A survey computer rides on the leg of a drone, in a plastic case with a screwed lid. The lid's joint has to keep out rain and spray, and must survive being opened for service.

All positions are from the middle of the case's mouth.

- The walls leave a recess of 68.8 x 106.8 mm. Along its edge runs a ledge 2.5 mm wide.
- The ledge lies 2 mm below the lid once the lid rests on the case's rim.
- Four lid screws, 2.2 mm in diameter, stand at (±31, ±50) mm. The ledge widens there to squares of 7.5 mm, centred on the screws, whose holes in it are blind.
- Ribs under the lid pass 0.5 mm inside the ledge, between the screws.
- Lid and case are thin plastic and must not be bowed by the seal.
- From -20 to 50 °C; 100 a year.

Thin plastic calls for a seal that closes under little force. Closed-cell foam does; a solid rubber ring on so narrow a ledge would bow the lid between its four screws.

I use 3 mm sheet. The lid stops on the rim and squeezes it to 2 mm, by a third, however hard the screws are driven.

The frame follows the ledge in one piece, so there is no joint to leak. Outside it is 0.1 mm smaller than the recess on each side, to drop in without folding. That leaves a band 2.4 mm wide, which ends clear of the lid's ribs.

At the corners it widens with the ledge, and the screws pass through 2.4 mm holes. Foam therefore surrounds each screw, and water that creeps down the thread does not reach the inside. Laser cutting handles the narrow band without a die.

CAD program (CadQuery, mm):

```python
"""Computer gasket. Flat, as it is cut; X runs along the mouth's short side and Y along its long side. The middle of the mouth lies at (14, 91)."""

import cadquery as cq

WALL = 1.6
GASKET_T = 3
CASE_Y = (-22, 50)
CASE_Z = (36, 146)
CASE_SCREWS = [(y, z) for y in (-17, 45) for z in (41, 141)]
CASE_LEDGE = 2.5
CASE_BOSS = 7.5


def case_block(inset):
    return (
        cq.Workplane("XY")
        .moveTo(sum(CASE_Y) / 2, sum(CASE_Z) / 2)
        .rect(CASE_Y[1] - CASE_Y[0] - 2 * inset, CASE_Z[1] - CASE_Z[0] - 2 * inset)
        .extrude(GASKET_T)
    )


def case_seal(inset=0):
    """The ledge that the lid's gasket lies on, with a pad at each screw."""
    pads = cq.Workplane("XY").pushPoints(CASE_SCREWS).rect(CASE_BOSS, CASE_BOSS).extrude(GASKET_T)
    mouth = case_block(WALL + CASE_LEDGE).cut(pads)
    return case_block(inset).edges("|Z").fillet(2.5 - inset).cut(mouth)


screw_holes = cq.Workplane("XY").pushPoints(CASE_SCREWS).circle(2.4 / 2).extrude(GASKET_T)
gasket = case_seal(WALL + 0.1).cut(screw_holes)

result = gasket
```
